This half of a toy's gearbox closes on a left half at the toy's mid-plane; from the hip axis (mm forward, up) it carries a 7 mm rocking shaft at (0, 0), 2 mm gear pins, 20 mm long, at (4.4, 16.3), (14.1, 22.4) and (24.6, 17.5), and a 4 mm cam shaft at (17, 8.9) whose collar ends 9.6 mm out. The gears measure up to 18.7 mm, and a motor 25 mm long, 20.1 mm in diameter and 15.1 mm over its flats rises forward at 28°, its front 11.5 mm behind the first pin. Outside, where a cam turns from 11.8 mm outward, it holds a 12 mm rubber pad at (-13, 10.7), struck with 80 N about 15 mm out, and a spring at (24, 30.8) pulling 11 N at 14.8 mm, and the body locates it by holes of 3 mm at (-22.2, -2.3) and (30, 16.6); 100,000 a year.

Steel shafts can run straight in acetal, so the case is injection moulded in it and needs no bushes. Its outer face lies at 11.5 mm, just clear of the cam, and the wall behind it is 1.35 mm. Pockets of 9.9 mm radius give the gears about 0.5 mm all round, and the motor's pocket fits its flats.

The pad's blow is the worst load, and it falls over the motor's pocket, where the wall is thin. A plinth bridges the pocket from wall to wall up to 12.8 mm. The 6 mm stud on it sees 80 N × 2.25 mm = 180 N mm, about 9 MPa, with a 0.6 mm fillet at its foot. The spring has a 4.5 mm stud of its own. Washer-head screws in both studs keep pad and spring on.

Two 3 mm pegs fit the body's holes. Three pilot holes with spigots take 2 × 8 mm screws from the left half.

The model, in CadQuery:

```python
"""Right gear case. x forward, y up, z outward from the toy's mid-plane; the hip axis stands at HIP, not at the origin."""

import math
import cadquery as cq

DRAFT, PIN_DRAFT = 1, 0.6
LONG_SCREW = 8
WELL_BOSS_D = 6.2
SEAT = 2.4
PILOT_D = 1.6
SPIGOT_D = 3.5
SPIGOT_H = 0.9
WASHER_SCREW_L = 6
WASHER_PILOT_D = 2.05
HIP = (46.5, 35.4)
KICK = 20
ROCK_D = 7
PIN_D = 2
MODULE = 0.5
PINION_TEETH = 10
WHEEL_TEETH = 36
MOTOR_TILT, MOTOR_OVER_HIP, CROWN_AHEAD, SECOND_WAY = 28, 12.3, 11.5, 32
CAM_AT = (63.5, 44.3)
CASE_HALF, CASE_ROOM, CASE_WALL, GEAR_ROOM_R, CROWN_ROOM_R = 11.5, 10.15, 1.3, 9.9, 8.2
CASE_SCREWS = [(36.8, 31.5), (78.2, 41.8), (70.5, 66.2)]
CASE_PEGS, CASE_PEG_D, CASE_PEG_L = [(24.3, 33.1), (76.5, 52)], 3, 3
GEAR_PIN_L = 20
HUB_D = 4
GEAR_FACE = 2.2
PINION_L = 6.5
SECOND_Z = -7.6
THIRD_Z = -4.3
CROWN_LEVELS = (-8.3, -4.55, -3.3, -2.2, 1.5)  # pinion's end, disc, root and tip of the teeth, hub's end
SHAFT_COLLAR_D = 7.5
SHAFT_COLLAR = (8.6, 9.6)
SHAFT_PLAY = 0.15
SHAFT_BODY_D = 4
LEVER_HUB_D = 11.6
STOP_ARM = 13.5
STOP_ARM_WAY = 197
STOP_FACE = 4
PAD_D, PAD_STUD_D, PAD_FILLET, STUD_D, STUD_TOP = 12, 6, 0.6, 4.6, 18.2  # two studs: the pad's (50 Shore A) and the spring's anchor
PLINTH, PLINTH_TOP = (-14, -1), 12.8  # under the pad's stud it bridges the motor's pocket from wall to wall
MOTOR_FLATS = 15.1
MOTOR_L = 25
MOTOR_BOSS_D = 6.1
MOTOR_TAB_X = 6.6


def polar(r, angle, at=(0, 0)):
    return at[0] + r * math.cos(math.radians(angle)), at[1] + r * math.sin(math.radians(angle))


def bearing(a, b):
    return math.degrees(math.atan2(b[1] - a[1], b[0] - a[0]))


def lean(height, draft=DRAFT):
    return abs(height) * math.tan(math.radians(draft))


def group(*solids):
    """These solids together on one stack."""
    return cq.Workplane().newObject(list(solids))


def pin(at, tip, root, d, draft=PIN_DRAFT):
    """A boss or a cored hole along z: d across at its tip, wider by the draft at its root."""
    start, way, length = cq.Vector(*at, tip), cq.Vector(0, 0, root - tip), abs(root - tip)
    if draft:
        return cq.Solid.makeCone(d / 2, d / 2 + lean(length, draft), length, start, way)
    return cq.Solid.makeCylinder(d / 2, length, start, way)


def taper(a, b):
    """The flat-faced solid between two polygons."""
    sides = [(a[k - 1], a[k], b[k], b[k - 1]) for k in range(len(a))]
    faces = [
        cq.Face.makeFromWires(cq.Wire.makePolygon([cq.Vector(*p) for p in points], close=True))
        for points in (a, b, *sides)
    ]
    return cq.Solid.makeSolid(cq.Shell.makeShell(faces))


def corners(x0, x1, y0, y1, z, grow=0):
    return [(x0 - grow, y0 - grow, z), (x1 + grow, y0 - grow, z), (x1 + grow, y1 + grow, z), (x0 - grow, y1 + grow, z)]


def block(x0, x1, y0, y1, tip, root, draft=DRAFT):
    """A rib or a pocket along z, of these sizes at its tip."""
    return taper(corners(x0, x1, y0, y1, tip), corners(x0, x1, y0, y1, root, lean(root - tip, draft)))


def lead_in(at, z, way, d, size=0.3):
    """The chamfer at the mouth z of a hole that opens toward way."""
    return cq.Solid.makeCone(
        d / 2 - size / 2, d / 2 + 1.2 * size, 1.7 * size, cq.Vector(*at, z - way * 1.5 * size), cq.Vector(0, 0, way)
    )


def spigot(at, way):
    return pin(at, way * SPIGOT_H, -way * 0.5, SPIGOT_D, 3)


def pilot(at, way, seat, length, d=PILOT_D):
    """The cored hole for a screw of that length whose head bears at seat."""
    return pin(at, seat - way * (length + 0.7), seat + way, d - 0.15)


MOTOR_AT = polar(MOTOR_OVER_HIP, MOTOR_TILT + 90, HIP)
MOTOR = cq.Location(cq.Vector(*MOTOR_AT, 0), cq.Vector(0, 0, 1), MOTOR_TILT)  # x along the shaft from the can's front
CENTRES = MODULE * (PINION_TEETH + WHEEL_TEETH) / 2
CROWN_AT = polar(CROWN_AHEAD, MOTOR_TILT, MOTOR_AT)
SECOND_AT = polar(CENTRES, SECOND_WAY, CROWN_AT)
THIRD_AT = polar(CENTRES, bearing(SECOND_AT, CAM_AT) + math.degrees(math.acos(math.dist(SECOND_AT, CAM_AT) / 2 / CENTRES)), SECOND_AT)
PAD_AT = polar(STOP_FACE + PAD_D / 2, STOP_ARM_WAY - KICK - 90, polar(STOP_ARM, STOP_ARM_WAY - KICK, HIP))
ANCHOR_AT = CASE_SCREWS[2]


def motor_seats():
    """Half holes for the motor's two bosses, and the slot for its terminals."""
    seats = [
        cq.Solid.makeCylinder((MOTOR_BOSS_D + 0.1) / 2, b - a, cq.Vector(a, 0, 0), cq.Vector(1, 0, 0))
        for a, b in ((-0.5, 2), (-MOTOR_L - 3, 0.5 - MOTOR_L))
    ]
    seats.append(block(-MOTOR_L - 3, 0.5 - MOTOR_L, -1.3, 1.3, MOTOR_TAB_X + 0.8, -1))
    return [seat.moved(MOTOR) for seat in seats]


def gear_case(hubs):
    """One half of the case, open toward -z. hubs: the levels at which the bosses of crown, second and third gear end."""
    side, gears = MOTOR_FLATS / 2 + 0.06, (SECOND_AT, THIRD_AT, CAM_AT)
    pins = list(zip((CROWN_AT, SECOND_AT, THIRD_AT), hubs))
    room = (
        group(
            pin(CROWN_AT, CASE_ROOM, -1, 2 * CROWN_ROOM_R),
            *(pin(at, CASE_ROOM, -1, 2 * GEAR_ROOM_R) for at in gears),
            block(-MOTOR_L - 0.1, 0.02, -side, side, CASE_ROOM, -1, PIN_DRAFT).moved(MOTOR),
            block(CASE_WALL + 0.2, CROWN_AHEAD, -5.5, 5.5, CASE_ROOM, -1, PIN_DRAFT).moved(MOTOR),
        )
        .combine()
        .cut(group(*(pin(at, z, CASE_HALF, HUB_D - 0.1) for at, z in pins)))
    )
    return (
        group(
            pin(CROWN_AT, CASE_HALF, 0, 2 * (CROWN_ROOM_R + CASE_WALL)),
            *(pin(at, CASE_HALF, 0, 2 * (GEAR_ROOM_R + CASE_WALL)) for at in gears),
            block(-MOTOR_L - CASE_WALL, CASE_WALL + 0.2, -side - CASE_WALL, side + CASE_WALL, CASE_HALF, 0, PIN_DRAFT).moved(MOTOR),
            block(0, CROWN_AHEAD, -5.5 - CASE_WALL, 5.5 + CASE_WALL, CASE_HALF, 0, PIN_DRAFT).moved(MOTOR),
            pin(HIP, CASE_HALF, 0, ROCK_D + 3),
            *(pin(at, CASE_HALF, 0, WELL_BOSS_D + 0.4) for at in CASE_SCREWS),
            *(pin(at, CASE_HALF + CASE_PEG_L, CASE_HALF, CASE_PEG_D - 0.06) for at in CASE_PEGS),
        )
        .combine()
        .edges(">Z")
        .chamfer(0.4)
        .cut(room)
        .cut(group(*motor_seats(), pin(HIP, CASE_HALF + 1, -1, ROCK_D + 0.1), lead_in(HIP, CASE_HALF, 1, ROCK_D + 0.1)))
        .cut(
            group(
                *(pin(at, GEAR_PIN_L / 2 + 0.1, z - 1, PIN_D + 0.02) for at, z in pins),
                *(lead_in(at, z, -1, PIN_D + 0.02 + 2 * lean(CASE_ROOM - z, PIN_DRAFT), 0.2) for at, z in pins),
            )
        )
    )


side, journal = MOTOR_FLATS / 2 + CASE_WALL - 0.1, SHAFT_BODY_D + SHAFT_PLAY
plinth = (
    group(block(*PLINTH, -side, side, PLINTH_TOP, CASE_HALF).moved(MOTOR))
    .cut(group(pin(HIP, CASE_HALF - 1, PLINTH_TOP + 1, LEVER_HUB_D + 1)))
    .union(group(pin(PAD_AT, STUD_TOP, PLINTH_TOP, PAD_STUD_D - 0.08)))
    .edges(cq.selectors.NearestToPointSelector((*PAD_AT, PLINTH_TOP)))
    .fillet(PAD_FILLET)
)
case = (
    gear_case([z + 0.15 for z in (CROWN_LEVELS[-1], SECOND_Z + GEAR_FACE + PINION_L, THIRD_Z + GEAR_FACE + PINION_L)])
    .union(
        group(
            *plinth.solids().vals(),
            pin(CAM_AT, SHAFT_COLLAR[1] + 0.1, CASE_HALF, SHAFT_COLLAR_D - 0.8),
            pin(ANCHOR_AT, STUD_TOP, CASE_HALF, STUD_D - 0.08),
            *(spigot(at, -1) for at in CASE_SCREWS),
        )
    )
    .cut(
        group(
            pin(CAM_AT, 0, CASE_HALF + 1, journal, 0),
            lead_in(CAM_AT, SHAFT_COLLAR[1] + 0.1, -1, journal),
            *(pilot(at, 1, STUD_TOP, WASHER_SCREW_L, WASHER_PILOT_D) for at in (PAD_AT, ANCHOR_AT)),
            *(pilot(at, -1, -SEAT, LONG_SCREW + 2) for at in CASE_SCREWS),
        )
    )
)

result = case
```
